Behind a robot's left hip, six screws and a cable must be hidden but stay within a fitter's reach, as the whole leg hangs on those screws. Take the hip's roll axis as datum, with x forward, y to the left and z up. The frame's flat rear face is at x = −40: a disc of 44 mm radius with an arm toward the pelvis, which has M3 threads at y = −46, z = 4 and 44. The frame widens to 45.5 mm radius at x = −34. A front cover, 96 mm round with a corner toward the pelvis up to z = 54.7, ends at x = −30, and the new piece must carry its outline on. The pelvis turns past the plane y = −52.5, which must stay clear. Expect knocks from falls. The yearly need is 1,000.

The shape is a shallow lid, so I mould it in PC-ABS with a 2 mm wall, which stands knocks and takes matt black paint. It is widest at the seam, x = −30, and narrows to its back at x = −46, so it draws straight off the mould. An 11 mm radius rounds the back edge.

Inside, the floor of the round part lies 4 mm behind the frame, which leaves room for the cable. The 46 mm inner radius clears the frame by just under half a millimetre. Toward the pelvis a corner covers the frame's arm and is cut off at y = −52.5, where the joint turns.

Two 9 mm bosses stand on the frame's rear face. Their screws clamp only 1.5 mm of plastic at the bottom of counterbores 3 mm deep, so the heads lie below the surface. Two screws free the lid, and the leg's own screws are then open to a driver.

The part in OpenSCAD (millimetres):

```openscad
// Left hip cover.

$fn = 96;
EPS = 0.01;

LEG_Y = 118.5;
HIP_Y = 67;  // face of the hip pitch flange
HIP_OUT = LEG_Y - HIP_Y;
WALL = 2;
BOSS_DRAFT = 0.011;  // slope: a good half degree, which this cover's walls and bosses take
HIP_R = 48;
HIP_BACK = -46;
HIP_SEAM = -30;
LARGE_LONG = 60;
PILOT = 1;
CLEARANCE = 3.4;
COUNTERBORE = 6.2;
HIP_ROLL_X = 31;
HIP_PLATE = 11;
HIP_FIX_X = HIP_ROLL_X - LARGE_LONG - HIP_PLATE;
HIP_FIX = [[-46, 4], [-46, 44]];  // y, z
BOSS = 9;
FIX_SEAT = 1.5;

// The modules below work in the front view: x is the part's y, y its z, and z its x.

// A convex prism that has its drawn size at z = 0 and widens upward.
module drafted(low, high) {
    hull() {
        translate([0, 0, low]) linear_extrude(EPS) offset(delta = BOSS_DRAFT * low) children();
        translate([0, 0, high - EPS]) linear_extrude(EPS) offset(delta = BOSS_DRAFT * high) children();
    }
}

// A drafted pin or boss, which grows from low to high.
module taper(diameter, low, high) {
    translate([0, 0, low])
        cylinder(h = high - low, r1 = diameter / 2, r2 = diameter / 2 + BOSS_DRAFT * (high - low));
}

module at_fixes() {
    for (p = HIP_FIX)
        translate([p[0], p[1], HIP_FIX_X]) mirror([0, 0, 1]) children();
}

// The drum and the gusset over its frame, both widest at the seam.
module hip_drum(inset, past = 0) {
    back = HIP_BACK - HIP_SEAM + inset;
    radius = HIP_R - inset;
    fillet = 11 - inset;
    zc = back + fillet;
    rc = radius + BOSS_DRAFT * zc - fillet * sqrt(1 + BOSS_DRAFT * BOSS_DRAFT);
    last = -atan(BOSS_DRAFT);
    steps = 32;
    translate([0, 0, HIP_SEAM]) {
        rotate_extrude($fn = 240)
            polygon(concat(
                [[0, back]],
                [for (i = [0:steps]) let (a = -90 + (last + 90) * i / steps)
                    [rc + fillet * cos(a), zc + fillet * sin(a)]],
                [[radius + BOSS_DRAFT * past, past], [0, past]]));
        drafted(inset - 14.5, past)
            polygon([
                [-70, -0.5 + 1.3 * inset], [-30, -32.5 + 1.3 * inset], [0, 0],
                [0, 38.4 - inset], [-41.5, 54.7 - inset], [-70, 54.7 - inset]]);
    }
}

// Toward the pelvis the drum is open for its frame.
module hip_gaps() {
    translate([-80, -60, -80]) cube([80 - HIP_OUT - PILOT, 140, 160]);
    translate([0, 0, HIP_FIX_X]) {
        drafted(0, 12)
            polygon([[-60, -12.5], [-42.2, -12.5], [-42.2, 80], [-60, 80]]);
        drafted(0, 12)
            polygon([[-60, 14], [-42.2, 14], [-40, 21.4], [-42.2, 22.5], [-60, 22.5]]);
    }
}

module screw_holes() {
    at_fixes() {
        translate([0, 0, -1]) cylinder(h = FIX_SEAT + 2, d = CLEARANCE);
        taper(COUNTERBORE, FIX_SEAT, 20);
    }
}

rotate([90, 0, 90])
difference() {
    hip_drum(0);
    difference() {
        hip_drum(WALL, 0.5);
        at_fixes() taper(BOSS, 0, 20);
    }
    hip_gaps();
    screw_holes();
}
```
